- The pin is the hinge of one grapple tine, which swings 69° on it under load.
- Datum: the tine's middle, on the pin's axis; both sides are alike.
- Two greased bronze bushes, bore 60 mm, sit in the tine from 34 to 94 mm.
- Fixed lugs, bore 60 mm, hold the pin from 95 to 125 mm.
- Beyond each lug a fixed steel keeper, screwed on once the pin is in, stands below the pin: top face 22.5 mm under the axis, inner side face 128.75 mm from the middle. The pin must be kept from turning and from sliding by these keepers alone.
- Nothing may reach past 150 mm from the middle.
- Load: up to 238 kN across the pin, shared by both bushes, with shocks.
- Abrasive dirt and rain.
- 750 pins a year.

Bending sets the diameter. Each bush passes 119 kN to a lug whose middle is 46 mm away, so the moment is 5.5 kNm and a 59.75 mm pin sees 262 MPa. That suits 42CrMo4, turned from bar, then induction hardened and ground. The 0.25 mm under the bore is running play.

The pin is 274 mm long, so 12 mm stands out of each lug. There I mill a flat, 21 mm from the axis, from 128.5 mm outward. It clears the keeper's top by 1.5 mm, and its edge meets the keeper when the pin tries to turn. The shoulder at the flat's inner end stands 0.25 mm from the keeper's side and stops the pin from sliding. No hole or thread is needed in the loaded length. Chamfers of 2 mm lead the pin through bushes and lugs.

The model, in CadQuery:

```python
"""Pivot pin. A flat at each end lies over a keeper."""

import cadquery as cq

PLAY = 0.25  # pins in their bushes and lugs
PIVOT_BUSH = (60, 75, 52.5, 83, 7.5)  # ISO 4379
PIVOT_PIN_HALF = 137
PIN_FLAT, PIN_SHOULDER = 21, 128.5  # keeper flats: from the pin's axis, and from its middle

PIVOT_PIN_D = PIVOT_BUSH[0] - PLAY

pin = (
    cq.Workplane("XY")
    .circle(PIVOT_PIN_D / 2)
    .extrude(PIVOT_PIN_HALF, both=True)
    .faces("|Z")
    .edges()
    .chamfer(2)
)
flats = (
    cq.Workplane("XY")
    .pushPoints([(0, -PIN_FLAT - 10)])
    .rect(PIVOT_PIN_D, 20)
    .extrude(PIN_SHOULDER + 20, both=True)
    .cut(cq.Workplane("XY").box(2 * PIVOT_PIN_D, 4 * PIVOT_PIN_D, 2 * PIN_SHOULDER))
)

result = pin.cut(flats)
```
